An action camera of 71 g sits in a gimbal cradle and must be held there from the front by a part that owners can take off. Take the camera's front face as the datum plane, with heights from its mid height. The lens barrel is 23.5 mm across, stands 8 mm out of the face, and has its centre 7.5 mm up. In line with it, M2 threads lie at 24.5 mm above and below, in lugs that end 0.6 mm behind the face. The picture must stay clear of the part. To one side the camera's edge is 16 mm from the lens axis; to the other, two lamps begin at 19.5 mm and must stay visible. Above and below there is room to 30 mm. A landing at three times weight pulls with about 2 N. The part is in plain sight on the product, and 4,000 are wanted yearly.

With two screws in line with the lens, the natural shape is a ring with an ear at each end. It surrounds the barrel, so the camera cannot slide sideways, and it bears on the face round the lens.

I mill it from 6061-T6 flat bar. It is small and flat, so cutting time is short and no die is needed, and anodising gives a good visible finish.

The bore is 23.9 mm, 0.2 mm clear of the barrel all round, so tightening the clamp does not load the lens. The ring is 30 mm across and stays inside both the camera's edge and the lamps. A collar brings it to 4.5 mm thick, which is 3.5 mm behind the front of the barrel and out of the picture.

The ears are 3.3 mm thick and end 28 mm from mid height, with 2.4 mm holes for the M2 screws. Because the lugs stop 0.6 mm short, tightening the screws presses the clamp on the camera. The longer lower ear has a slot of 9 x 2.6 mm.

The model, in CadQuery:

```python
"""Lens clamp."""

import math
import cadquery as cq

CAMERA_AT = (-28, -0.8, 0)
LENS_AT = (CAMERA_AT[0] + 13.5, 7.5)
LENS_D = 23.5
CLAMP_SCREW_Z, CLAMP_THICK, CLAMP_D, CLAMP_EAR_R, CLAMP_STEP = 24.5, 4.5, 30, 3.5, 1.2
CLAMP_COLLAR = 27
CLAMP_BORE = LENS_D + 0.4
CLAMP_SLOT = (-15, 9, 2.6)  # its middle, length and width


def lens_clamp_outline(thick):
    """A ring round the lens that runs out into an ear at each screw."""
    outline = cq.Workplane("XY").center(0, LENS_AT[1]).circle(CLAMP_D / 2).extrude(thick)
    for z, root, half in ((CLAMP_SCREW_Z, LENS_AT[1] + 10, 7), (-CLAMP_SCREW_Z, LENS_AT[1] - 5, 10.5)):
        end = z + math.copysign(CLAMP_EAR_R, z)
        ear = (
            cq.Workplane("XY")
            .polyline([(-half, root), (half, root), (CLAMP_EAR_R, end), (-CLAMP_EAR_R, end)])
            .close()
            .extrude(thick)
        )
        outline = outline.union(ear)
    outline = outline.edges("|Z").filter(lambda e: abs(e.Center().y) > CLAMP_SCREW_Z).fillet(3)
    return outline.edges("|Z").filter(lambda e: 5 < abs(e.Center().x) < CLAMP_D / 2 - 1).fillet(4)


collar = cq.Workplane("XY").center(0, LENS_AT[1]).circle(CLAMP_COLLAR / 2).extrude(CLAMP_THICK)
bore = cq.Workplane("XY").center(0, LENS_AT[1]).circle(CLAMP_BORE / 2).extrude(CLAMP_THICK)
screws = (
    cq.Workplane("XY")
    .pushPoints([(0, CLAMP_SCREW_Z), (0, -CLAMP_SCREW_Z)])
    .circle(1.2)
    .extrude(CLAMP_THICK)
)
slot = cq.Workplane("XY").center(0, CLAMP_SLOT[0]).slot2D(*CLAMP_SLOT[1:], angle=90).extrude(CLAMP_THICK)

clamp = lens_clamp_outline(CLAMP_THICK - CLAMP_STEP).union(collar).cut(bore).cut(screws).cut(slot)

result = clamp
```
